Design the base of a SCARA arm; 150 a year, splashed and dusty. Datum: shoulder axis, mounting face z = 0, x forward.

- Stand: four M12 at x -91 and 61, y ±78, and two Ø8 pins at x 77, y ±72. Alternatively a column at x = -155, M12 at z 55 and 207, y ±78, and two Ø8 pins at z 191, y ±78.
- Shoulder drive, from above: rim Ø134 seating at z 234, spigot Ø112 below, an O-ring round each, twelve M5 on Ø123. Its grease plug faces -y at z 242. Its motor, 80 square, must leave downwards.
- The arm turns 1 mm above z 280, with a recess Ø140 x 5 for a water barrier.
- The arm's stop sweeps radii 73 to 83.5, z 269 to 281. Meet it 20.5° either side of the rear.
- Connector panel: 110 x 204, with gasket 4 thick, flush in the rear at z 114; six M4. Its earth stud stands 37 mm out of the rear face. Inside, the earth wire's M5 at y -37, z 196.
- Conduit bracket: z 235, x -112, four M5 at ±24, ±27, cable hole Ø54.

Loads: 360 N·m about the axis, 160 N·m overturning from weight, more at speed.

A hollow column with a cable box behind it suits a sand casting in A356-T6, parted at y = 0 with one core. The column tapers from Ø156 to Ø144. Its walls are 7 mm, thinning to 5 round the drive's rim, the rear wall 15, and the foot 15 at its edges and 18 in the middle. Bolt heads get flats milled to 14 mm on the foot and 13 on the rear flange. The two front flats on the foot lie 5 mm ahead of their bolts. Centred on the bolts, their ends would cut into the column and leave only 2.4 mm of its wall; here they leave 4.8 mm, and the flats still seat the Ø24 washers.

On a column, the connector panel faces the column, and the earth stud, plugs and cables stand out toward it. A flat column won't do: it needs an opening of at least 110 x 204 mm behind the panel, right through, so that the plugs can be reached.

A hatch of 164 x 84 mm in the foot lets the motor out and the core's sand with it. At the top a dam, Ø139 and 5 high, stands in the arm's recess with 0.5 mm of radial gap, so water has to climb.

The top 13 mm of the column is milled true to the drive's bore, so the stop runs clear on every casting. The stop pad reaches radius 79. Peak torque puts 4.7 kN on a face of about 5 x 11 mm, roughly 90 MPa. Sand-cast A356-T6 yields at about 165 MPa, so the drive's push alone leaves no mark. A hard crash at full speed hits harder and will mark it.

The part in build123d (millimetres):

```python
"""Base."""

import functools
import math
from build123d import *

JOINT_GAP = 1
DAM_H = 5
BASE_DAM_D = 139
PITCH = {3: 0.5, 4: 0.7, 5: 0.8, 6: 1, 8: 1.25}  # metric coarse
CLEAR = {3: 3.4, 4: 4.5, 5: 5.5, 6: 6.6, 8: 9, 12: 13.5}  # clearance holes
GASKET = 1
BASE_TOP, COLUMN_TOP_R, COLUMN_FOOT_R = 280, 72, 78
BASE_WALL, BACK_WALL, ROOM_Z = 7, 15, (19, 216)
BACK_X, BACK_T, BACK_R, BASE_HALF = -155, 16, 45, 95  # rear flange
BACK_ROOT_T = 21  # the flange thickens toward the parting
SHELF_Z, BOX_HALF, BOX_R, BOX_BLEND, NECK_BLEND = 235, 61, 15, 95, 6
FOOT_FRONT, FOOT_R, FOOT_EDGE_T, FOOT_MID_T, FOOT_BLEND = 94, 38, 15, 18, 5
BOLT_Y = 78  # M12 mounting bolts on ISO 7089 washers, for the floor and for a wall
FOOT_BOLT_X, WALL_BOLT_Z = (-91, 61), (55, 207)
FOOT_PIN_X, FOOT_PIN_Y, WALL_PIN_Z, PIN_D = 77, 72, 191, 8
SEAT_LENGTH, SEAT_Y, SEAT_R, SEAT_T, WALL_SEAT_T = 46, 65, 10, 14, 13  # milled seats under the bolt heads
FOOT_SEAT_X = (-91, 66)  # middles of the foot's seats; the front ones lie 5 ahead of their bolts, to spare the column's wall
BACK_HOLE_Z = 226  # M6 for a cable guard
RELIEF_Z, RELIEF_Y, RELIEF_DEPTH, RELIEF_R = (78, 172), -61, 1.5, 6
STOP_PAD_R, STOP_PAD_ANGLE, STOP_PAD_BLEND = 79, 21, 3  # its flanks are radial, so the lug meets them flat
TRACK_H, TRACK_ANGLE, TRACK_BLEND = 13, 20.5, 2.2  # column and pad are milled where the arm's stop lug passes, true to the drive's bore
MARK_LENGTH, MARK_W = 10, 0.8  # engraved zero marks
GAUGE_D, GAUGE_DEPTH = 4, 1.5  # at zero a pointed gauge pin, pushed through the arm's stop lug, drops into a seat in the column
PORT_HOLE_D = 15
SHELF_SEAT_X = -80
SHELF_HOLE_D = 54
HATCH_X, HATCH_HALF, HATCH_LAP, HATCH_R = (-118, 46), 42, 12, 20  # opening in the foot
HATCH_DEPTH = 6
HATCH_SCREWS = [(x, s * (HATCH_HALF + 6)) for x in (-98, -36, 26) for s in (-1, 1)]
EARTH_BOSS_AT, EARTH_BOSS_T = (-131, -37, 196), 13  # behind the corner of the panel
EARTH_SPOT_W, EARTH_SPOT_L = 12, 16  # bare seat of an earth wire's terminal
PANEL_W, PANEL_H, PANEL_T, PANEL_R, PANEL_Z = 110, 204, 3, 18, 114
WINDOW_W, WINDOW_H, WINDOW_R = 90, 180, 8
PANEL_SCREWS = [(s * x, y) for x, y in ((33, 96), (50, 0), (33, -96)) for s in (-1, 1)]
CONDUIT_X = -112
BRACKET_SCREWS = [(x, y) for x in (-24, 24) for y in (-27, 27)]
CASE_PCD = 123
CASE_SCREWS = 12
ADAPTER_FLANGE_T = 24
ADAPTER_PILOT_D = 112
PORT_Z = -16
ORING_LEAD, ORING_LEAD_ANGLE = 1, 20  # ISO 3601-2: the mouth of each bore is 1 wider than its ring on the groove's root
ORING_LEAD_L = ORING_LEAD / math.tan(math.radians(ORING_LEAD_ANGLE))
DRIVE_SINK, DRIVE_BORE_D, LEDGE_T = 22, 134, 18  # the gearbox's seat lies so deep under the column's top, and the drive's rim below it
INNER_BOTTOM = BASE_TOP + JOINT_GAP
LUG_R = (73, 83.5)
LUG_H = 12
SEAT_STEP = 2
UP = (Align.CENTER, Align.CENTER, Align.MIN)
FLIP = Rot(180, 0, 0)


def polar(r, angle):
    return r * math.cos(math.radians(angle)), r * math.sin(math.radians(angle))


def circle_of(pcd, count, start=0):
    """Places on a bolt circle."""
    return [polar(pcd / 2, start + 360 * k / count) for k in range(count)]


def on(z, points):
    return [(x, y, z) for x, y in points]


def turned(*points):
    """The solid of revolution about Z of a profile of (radius, z) points."""
    with BuildPart() as part:
        with BuildSketch(Plane.XZ):
            Polygon(*points, align=None)
        revolve(axis=Axis.Z)
    return part.part


def drill_depth(d, depth):
    """How deep the tap drill goes under a thread of that depth."""
    return depth + 3 * PITCH[d]


def tapped(d, depth):
    """A blind tapped hole from z = 0 down: the thread, the tap drill's run-on and its point."""
    core, end = (d - PITCH[d]) / 2, drill_depth(d, depth)
    return turned((0, 0), (d / 2, 0), (d / 2, -depth), (core, -depth), (core, -end), (0, -end - core * math.tan(math.radians(20))))


def through(d, depth):
    """A plain or tapped hole from z = 0 down, right through."""
    return turned((0, 0), (d / 2, 0), (d / 2, -depth), (0, -depth))


def reamed(d, depth):
    """A blind pin hole from z = 0 down, with its drill's run-on and point."""
    core = round(d - 0.2, 1) / 2
    return turned((0, 0), (d / 2, 0), (d / 2, -depth), (core, -depth), (core, -depth - 1), (0, -depth - 1 - core * math.tan(math.radians(20))))


def span(ends):
    """Middle and length of a pair of ends."""
    return (ends[0] + ends[1]) / 2, ends[1] - ends[0]


def zero_mark():
    """An engraved vee along Y, cut into z = 0."""
    with BuildPart() as mark:
        with BuildSketch(Plane.XZ):
            Polygon((-MARK_W, MARK_W / 2), (0, -MARK_W / 2), (MARK_W, MARK_W / 2), align=None)
        extrude(amount=-MARK_LENGTH)
    return mark.part


def gauge_seat(depth):
    """A drilled seat from z = 0 down, whose cone centres the gauge pin."""
    r = GAUGE_D / 2
    return turned((0, 1), (r, 1), (r, -depth), (0, -depth - r * math.tan(math.radians(20))))


def earth_seat():
    """The flat that is milled for a ring terminal, on z = 0; the terminal points along -X."""
    with BuildPart() as seat:
        with BuildSketch():
            with Locations((-EARTH_SPOT_L / 2, 0)):
                SlotCenterToCenter(EARTH_SPOT_L, EARTH_SPOT_W)
        extrude(amount=SEAT_STEP)
    return seat.part


def sector(radii, start, end):
    """A part of a ring, between two angles."""
    with BuildSketch() as plan:
        Circle(radii[1])
        Circle(radii[0], mode=Mode.SUBTRACT)
        Polygon((0, 0), polar(2 * radii[1], start), polar(2 * radii[1], end), align=None, mode=Mode.INTERSECT)
    return plan.sketch


def track_plan(r, stop, blend):
    """What a lug passes: a round of that radius, and the stop that is blended into it."""
    with BuildSketch() as plan:
        Circle(r)
        add(stop)
        fillet([v for v in plan.vertices() if abs(math.hypot(v.X, v.Y) - r) < 0.01 and abs(v.Y) > 1], blend)
    return plan.sketch


def seam(shape, first, second):
    """The edges of shape along which two joined bodies meet."""
    return [e for e in shape.edges() if all(body.shell().distance_to(e @ t) < 1e-3 for body in (first, second) for t in (0.3, 0.7))]


def column_r(z):
    return COLUMN_FOOT_R + (COLUMN_TOP_R - COLUMN_FOOT_R) * z / BASE_TOP


def column_track(blend=TRACK_BLEND):
    return track_plan(COLUMN_TOP_R, sector((COLUMN_TOP_R / 2, LUG_R[1]), 180 - TRACK_ANGLE, 180 + TRACK_ANGLE), blend)


@functools.cache
def base_body(inset=0):
    """The tapered column and the cable box that flows into it; with an inset, the room inside."""
    with BuildPart() as column:
        Cone(COLUMN_FOOT_R - inset, COLUMN_TOP_R - inset, BASE_TOP, align=UP)
    with BuildPart() as box:
        plans = []
        for z in (0, SHELF_Z - inset):
            with BuildSketch(mode=Mode.PRIVATE) as plan:
                Circle(column_r(z) - inset - 0.3)
                Rectangle(-BACK_X, 2 * (BOX_HALF - inset), align=(Align.MAX, Align.CENTER))
                fillet([v for v in plan.vertices() if BACK_X + 1 < v.X < -1], BOX_BLEND + inset)
            plans.append(Pos(0, 0, z) * plan.sketch)
        loft(plans, ruled=True)
        fillet([e for e in box.edges().group_by(Axis.Z)[-1] if e.center().X > BACK_X + 1], BOX_R - inset)
    with BuildPart() as body:
        add(column.part)
        add(box.part)
        if not inset:
            fillet([e for e in seam(body.part, column.part, box.part) if e.center().Z > 1], NECK_BLEND)
    return body.part


@functools.cache
def base_skin():
    """The base as it leaves the sand, parted at y = 0."""
    with BuildPart() as foot:
        with BuildSketch() as plan:  # the toe leans back from the parting
            toe = FOOT_FRONT - BASE_HALF * math.tan(math.radians(1.5))
            Polygon((BACK_X, -BASE_HALF), (toe, -BASE_HALF), (FOOT_FRONT, 0), (toe, BASE_HALF), (BACK_X, BASE_HALF), align=None)
            fillet([v for v in plan.vertices() if abs(v.X - toe) < 0.01], FOOT_R)
        extrude(amount=FOOT_MID_T + 1)
        with BuildSketch(Plane.YZ):  # and is thickest there
            with BuildLine():
                Polyline((-BASE_HALF, FOOT_EDGE_T), (-BASE_HALF, 0), (BASE_HALF, 0), (BASE_HALF, FOOT_EDGE_T))
                ThreePointArc((BASE_HALF, FOOT_EDGE_T), (0, FOOT_MID_T), (-BASE_HALF, FOOT_EDGE_T))
            make_face()
        extrude(amount=-BACK_X, both=True, mode=Mode.INTERSECT)
    with BuildPart() as flange:
        with BuildSketch() as plan:
            root, blend = BACK_X + BACK_T + 1, BACK_X + BACK_ROOT_T
            half = [(BACK_X, BASE_HALF), (BACK_X + BACK_T, BASE_HALF), (root, BOX_HALF + 3), (blend, BOX_HALF - 2)]
            Polygon(*[(x, -y) for x, y in half], *half[::-1], align=None)
            fillet([v for v in plan.vertices() if abs(v.X - root) < 0.01], FOOT_BLEND)
        extrude(amount=SHELF_Z)
        with BuildSketch(Plane.YZ) as back:
            Rectangle(2 * BASE_HALF, SHELF_Z, align=(Align.CENTER, Align.MIN))
            fillet(back.vertices().group_by(Axis.Y)[-1], BACK_R)
        extrude(amount=BACK_X, mode=Mode.INTERSECT)
    with BuildPart() as skin:
        add(foot.part)
        add(base_body())
        fillet([e for e in seam(skin.part, foot.part, base_body()) if e.center().Z > 1 and e.center().X > BACK_X + 1], FOOT_BLEND)
        add(flange.part)
        with BuildSketch(Plane.XY.offset(SHELF_Z - 1)) as pad:  # the pad that the shoulder's lug meets
            Circle(STOP_PAD_R)
            Polygon((0, 0), polar(120, 180 - STOP_PAD_ANGLE), polar(120, 180 + STOP_PAD_ANGLE), align=None, mode=Mode.INTERSECT)
            Circle(COLUMN_TOP_R - 0.5)
            for r, blend in ((STOP_PAD_R, STOP_PAD_BLEND / 2), (COLUMN_TOP_R - 0.5, STOP_PAD_BLEND)):
                fillet([pad.vertices().sort_by_distance((*polar(r, 180 + s * STOP_PAD_ANGLE), 0))[0] for s in (-1, 1)], blend)
            Circle(COLUMN_TOP_R - 3, mode=Mode.SUBTRACT)
        extrude(amount=BASE_TOP - SHELF_Z + 1)
    return skin.part


PANEL = Plane((BACK_X + PANEL_T, 0, PANEL_Z), x_dir=(0, -1, 0), z_dir=(-1, 0, 0)).location  # z points out of the base
BACK_FACE = PANEL * Pos(0, -PANEL_Z, PANEL_T)
SHELF = Pos(CONDUIT_X, 0, SHELF_Z)
EARTH_SEAT = Location(EARTH_BOSS_AT, (0, -90, 0))  # z points at the panel
BASE_GAUGE = Location((COLUMN_TOP_R, 0, INNER_BOTTOM - LUG_H / 2), (0, 90, 0))
CASE_HOLES = circle_of(CASE_PCD, CASE_SCREWS, 15)
LEDGE_DEPTH = DRIVE_SINK + ADAPTER_FLANGE_T


def drive_seat(mouth):
    """What is bored and tapped for a main drive. z = 0 is the joint's face, and the bore begins at z = mouth; a cone leads each O-ring in."""
    rim, pilot, end = DRIVE_BORE_D / 2, ADAPTER_PILOT_D / 2, -LEDGE_DEPTH - LEDGE_T - SEAT_STEP - 1
    with BuildPart() as seat:
        add(turned((0, mouth), (rim + ORING_LEAD, mouth), (rim, mouth - ORING_LEAD_L), (rim, -LEDGE_DEPTH),
                   (pilot + ORING_LEAD, -LEDGE_DEPTH), (pilot, -LEDGE_DEPTH - ORING_LEAD_L), (pilot, end), (0, end)))
        with Locations(*on(-LEDGE_DEPTH, CASE_HOLES)):
            add(tapped(5, 12))
        with Locations(Location((0, -ADAPTER_PILOT_D / 2 - 8, PORT_Z - DRIVE_SINK), (90, 0, 0))):
            Cylinder(PORT_HOLE_D / 2, 15, align=UP)
    return seat.part


def hatch_plan(grow=0):
    with BuildSketch() as plan:
        middle, length = span(HATCH_X)
        with Locations((middle, 0)):
            RectangleRounded(length + 2 * grow, 2 * (HATCH_HALF + grow), HATCH_R + grow)
    return plan.sketch


@functools.cache
def base_room():
    """The cored room of the base, with its hatch and its window."""
    with BuildPart() as room:
        add(base_body(BASE_WALL))
        with BuildSketch(Plane.XZ) as side:
            with Locations((BACK_X + BACK_WALL, ROOM_Z[0])):
                Rectangle(2 * -BACK_X, ROOM_Z[1] - ROOM_Z[0], align=(Align.MIN, Align.MIN))
            fillet(side.vertices(), 4)
        extrude(amount=BASE_HALF, both=True, mode=Mode.INTERSECT)
        with BuildSketch(Plane.YZ.offset(EARTH_BOSS_AT[0] - SEAT_STEP)):  # the earth screw's boss, in the upper corner
            with Locations((EARTH_BOSS_AT[1] + 8, EARTH_BOSS_AT[2] - 8)):
                RectangleRounded(40, 40, 8, align=(Align.MAX, Align.MIN))
        extrude(amount=EARTH_BOSS_T + SEAT_STEP, mode=Mode.SUBTRACT)
        extrude(Pos(0, 0, -5) * hatch_plan(), ROOM_Z[0] + 6)
        with BuildSketch(Plane(PANEL).offset(PANEL_T + 5)):
            RectangleRounded(WINDOW_W, WINDOW_H, WINDOW_R)
        extrude(amount=-BACK_WALL - 10)
    return room.part


def bolt_seat():
    """The flat that is milled from the side for a mounting bolt's head; it lies on z = 0 and runs along X."""
    with BuildPart() as seat:
        with BuildSketch(Plane.XZ.offset(-SEAT_Y)):
            with Locations((0, SEAT_R)):
                SlotOverall(SEAT_LENGTH + SEAT_R, 2 * SEAT_R)
        extrude(amount=SEAT_Y - BASE_HALF - 1)
    return seat.part


with BuildPart() as base:
    add(base_skin())
    add(base_room(), mode=Mode.SUBTRACT)
    with BuildSketch(Plane.XY.offset(BASE_TOP)):  # the lug's track
        Circle(STOP_PAD_R + 1)
        add(column_track(), mode=Mode.SUBTRACT)
    extrude(amount=-TRACK_H, mode=Mode.SUBTRACT)
    with Locations((0, 0, BASE_TOP)):  # dam and shoulder drive
        Cylinder(BASE_DAM_D / 2, DAM_H, align=UP)
        add(drive_seat(DAM_H), mode=Mode.SUBTRACT)
    with Locations(Location((0, -COLUMN_TOP_R, BASE_TOP - MARK_LENGTH), (90, 0, 0))):
        add(zero_mark(), mode=Mode.SUBTRACT)
    with Locations(BASE_GAUGE):
        add(gauge_seat(GAUGE_DEPTH), mode=Mode.SUBTRACT)
    # shelf for the conduit bracket
    with Locations((SHELF_SEAT_X, 0, SHELF_Z)):
        Box(-BACK_X, 2 * BASE_HALF, BASE_TOP, align=(Align.MAX, Align.CENTER, Align.MIN), mode=Mode.SUBTRACT)
    with Locations(SHELF):
        add(through(SHELF_HOLE_D, SHELF_Z - ROOM_Z[1] + 4), mode=Mode.SUBTRACT)
        with Locations(*BRACKET_SCREWS):
            add(tapped(5, 12), mode=Mode.SUBTRACT)
    # foot: seats, bolt and pin holes, and the hatch's recess
    for turn in (0, 180):
        with Locations(*[Location((x, 0, SEAT_T), (0, 0, turn)) for x in FOOT_SEAT_X], *[Location((BACK_X + WALL_SEAT_T, 0, z), (0, 90, 0)) * Rot(0, 0, turn) for z in WALL_BOLT_Z]):
            add(bolt_seat(), mode=Mode.SUBTRACT)
    for side in (-1, 1):
        with Locations(*[(x, side * BOLT_Y, FOOT_MID_T + 2) for x in FOOT_BOLT_X]):
            add(through(CLEAR[12], FOOT_MID_T + 2), mode=Mode.SUBTRACT)
        with Locations((FOOT_PIN_X, side * FOOT_PIN_Y, FOOT_MID_T + 2)):
            add(through(PIN_D, FOOT_MID_T + 2), mode=Mode.SUBTRACT)
    extrude(hatch_plan(HATCH_LAP + 0.5), HATCH_DEPTH, mode=Mode.SUBTRACT)
    with Locations(*[Pos(x, y, HATCH_DEPTH) * FLIP for x, y in HATCH_SCREWS]):
        add(tapped(4, 8.5), mode=Mode.SUBTRACT)
    # rear face: panel recess, wall bolts, pins and the relief
    with BuildSketch(Plane(PANEL).offset(-GASKET)):
        RectangleRounded(PANEL_W + 1, PANEL_H + 1, PANEL_R + 0.5)
    extrude(amount=PANEL_T + GASKET, mode=Mode.SUBTRACT)
    with Locations(*[PANEL * Pos(x, y, -GASKET) for x, y in PANEL_SCREWS]):
        add(tapped(4, 7.2), mode=Mode.SUBTRACT)
    with Locations(EARTH_SEAT):  # bare metal for the earth wire
        add(earth_seat(), mode=Mode.SUBTRACT)
        add(through(5, EARTH_BOSS_T), mode=Mode.SUBTRACT)
    with Locations(BACK_FACE):
        with Locations(*[(s * BOLT_Y, z) for s in (-1, 1) for z in WALL_BOLT_Z]):
            add(through(CLEAR[12], BACK_ROOT_T), mode=Mode.SUBTRACT)
        with Locations((-BOLT_Y, WALL_PIN_Z), (BOLT_Y, WALL_PIN_Z)):
            add(reamed(PIN_D, 10), mode=Mode.SUBTRACT)
        with Locations((0, BACK_HOLE_Z)):
            add(tapped(6, 9), mode=Mode.SUBTRACT)
    with BuildSketch(BACK_FACE):
        middle, length = span(RELIEF_Z)
        with Locations((-RELIEF_Y, middle)):
            RectangleRounded(50, length, RELIEF_R, align=(Align.MIN, Align.CENTER))
    extrude(amount=-RELIEF_DEPTH, mode=Mode.SUBTRACT)

result = base.part
```
